- Two cables pass down through a window in a robot's base plate to the motor below. This part covers the window and holds both cables.
- Datum: the window's centre, on the base plate's top face.
- Window: 30 (x) by 52 (y), corners of 10 mm radius.
- Fixing points in the base plate: M5 threads, 13 deep, at x = ±21, y = ±31.
- Power cable 9 mm thick, in an M16 x 1.5 gland: thread 8 long, hexagon 22 across flats.
- Signal cable 6.5 mm thick, in an M12 x 1.5 gland: thread 8 long, hexagon 18 across flats.
- Both glands are screwed in from above, and their threads may reach into the window.
- Load: a tug of 50 N on either cable.
- Packing hall, wiped down; 900 a year.

The plate has to span the window, reach its four screws and give two glands a thread. A flat piece of 6061, 56 x 76 x 6 mm, does all three. It overlaps the window by 13 mm at the sides and 12 mm at the ends, enough for the M5 heads.

Six millimetres gives four turns of the M16 thread, plenty for a 50 N tug, and the glands' 8 mm threads then stick out only 2 mm below, inside the window.

The glands stand 26 mm apart along the window's length. Corner to corner their hexagons need 12.7 + 10.4 = 23.1 mm, so both can be turned. They sit 3 mm to one side of the middle line.

Milling suits it, since the outline and all six holes are done in one clamping, with no tool to pay for. It is anodised against wiping.

The model, in CadQuery:

```python
"""Cable plate."""

import cadquery as cq

CABLE_PLATE = (56, 76, 6)
CABLE_PLATE_SCREWS = [(x, y) for x in (-21, 21) for y in (-31, 31)]
CABLE_PLATE_GLANDS = ((3, 13), (3, -13))  # power, signal
CLEARANCE = {2.5: 2.9, 3: 3.4, 4: 4.5, 5: 5.5, 6: 6.6, 8: 9, 10: 11}

plate = (
    cq.Workplane("XY")
    .box(*CABLE_PLATE, centered=(True, True, False))
    .edges("|Z")
    .fillet(5)
)
plate = (
    plate.cut(
        cq.Workplane("XY")
        .pushPoints(CABLE_PLATE_SCREWS)
        .circle(CLEARANCE[5] / 2)
        .extrude(CABLE_PLATE[2])
    )
)
for spot, size in zip(CABLE_PLATE_GLANDS, (16, 12)):
    plate = plate.cut(
        cq.Workplane("XY").center(*spot).circle(size / 2).extrude(CABLE_PLATE[2])
    )

result = plate
```
